Two rear panels of an outdoor cabinet are stood in place before they are screwed on. This part bears their weight and keeps their feet from swinging out. Datum: the panels' lower edge is z = 0, and the cabinet's flat steel back is y = 0, with y outward.

- Panels: 780 mm wide, centred 405 mm to each side of the middle, 24 kg each.
- Each panel's skin starts at y = 3. Its folded lower rim reaches out to y = 21 and drains at its corners.
- A gasket lies between panel and cabinet, down to z = 12. The part must not touch it.
- A panel can be lifted by 10 mm at most on its way in or out.
- Rain must not stand in the part.
- It joins the cabinet's back by welding.
- Needed: 200 a year.

A shallow channel does both jobs: its floor carries the panels and its outer lip holds them in. It is laser cut from 2 mm galvanised sheet, folded twice, and coated with the body.

Both legs stand 8 mm above the floor. That is below the 10 mm lift, and 4 mm short of the gasket. The back leg is 2 mm thick and fits the 3 mm space behind the panel. Inside, the channel is 21 mm wide. The panel's rim ends just where the lip's bend begins, so the bend keeps the foot from moving outward.

At 1,200 mm long, it carries 585 mm of each panel's width. The panels' outer corners drain past its open ends, but their inner corners drain into its middle, 600 mm from either end. The floor is level and the rims nearly fill the channel, so rain would stand in a plain one. Seven drain slots 10 mm wide let it out, one in the middle and the others at steps of 180 mm to each side. Each is cut from y = 5 in the floor through the lip's bend to z = 3, so that it drains the channel behind the rim and in front of it, and leaves 5 mm of lip above. Three slots under each panel leave 555 mm of floor to carry it. With 240 N at the rim's tip, that bends at no more than 240 x 21 x 6 / (555 x 2²) = 14 MPa.

The part in build123d (millimetres):

```python
"""Rear ledge. Both rear panels stand in it on z = 0, and the bend of its lip keeps their lower edges on the gaskets."""

from build123d import *

PLATE = 2
GASKET_GAP = 3
REAR_RIM = 18
REAR_LEDGE = (1200, 8)
DRAIN_W, DRAIN_PITCH, DRAINS = 10, 180, 7
DRAIN_Y, DRAIN_TOP = 5, 3  # where a slot begins in the floor, and ends in the lip
Z = Vector(0, 0, 1)


def about(size, middle=0):
    return middle - size / 2, middle + size / 2


def run(section, axis, span, mode=Mode.ADD):
    """Extrudes a sketch over a span of "x" (drawn in y, z), "y" (in x, z) or "z" (in x, y)."""
    plane = {"x": Plane.YZ.offset(span[0]), "y": Plane.XZ.offset(-span[1]), "z": Plane.XY.offset(span[0])}[axis]
    extrude(plane * section, amount=span[1] - span[0], dir=plane.z_dir, mode=mode)


def folded(line, t, r=None):
    """The section of a folded sheet. The metal lies to the left of the line."""
    line, r = [Vector(p) for p in line], r or t
    ways = [(b - a).normalized() for a, b in zip(line, line[1:])]
    turns = list(zip([ways[0], *ways], [*ways, ways[-1]]))
    far = [p + Z.cross(a + b) * (t / (1 + a.dot(b))) for p, (a, b) in zip(line, turns)]
    with BuildSketch() as section:
        Polygon(*line, *reversed(far), align=None)
        for p, q, (a, b) in list(zip(line, far, turns))[1:-1]:
            inside, outside = (q, p) if a.cross(b).Z > 0 else (p, q)
            fillet(section.vertices().sort_by_distance(inside)[0], r)
            fillet(section.vertices().sort_by_distance(outside)[0], r + t)
    return section.sketch


(long, lip), wide = REAR_LEDGE, GASKET_GAP + REAR_RIM + 2 * PLATE
with BuildPart() as ledge:
    run(folded([(0, lip), (0, -PLATE), (wide, -PLATE), (wide, lip)], PLATE), "x", about(long))
    with Locations((0, DRAIN_Y, -PLATE)), GridLocations(DRAIN_PITCH, 0, DRAINS, 1):  # rain leaves through floor and bend
        Box(DRAIN_W, wide - DRAIN_Y, PLATE + DRAIN_TOP, align=(Align.CENTER, Align.MIN, Align.MIN), mode=Mode.SUBTRACT)

result = ledge.part
```
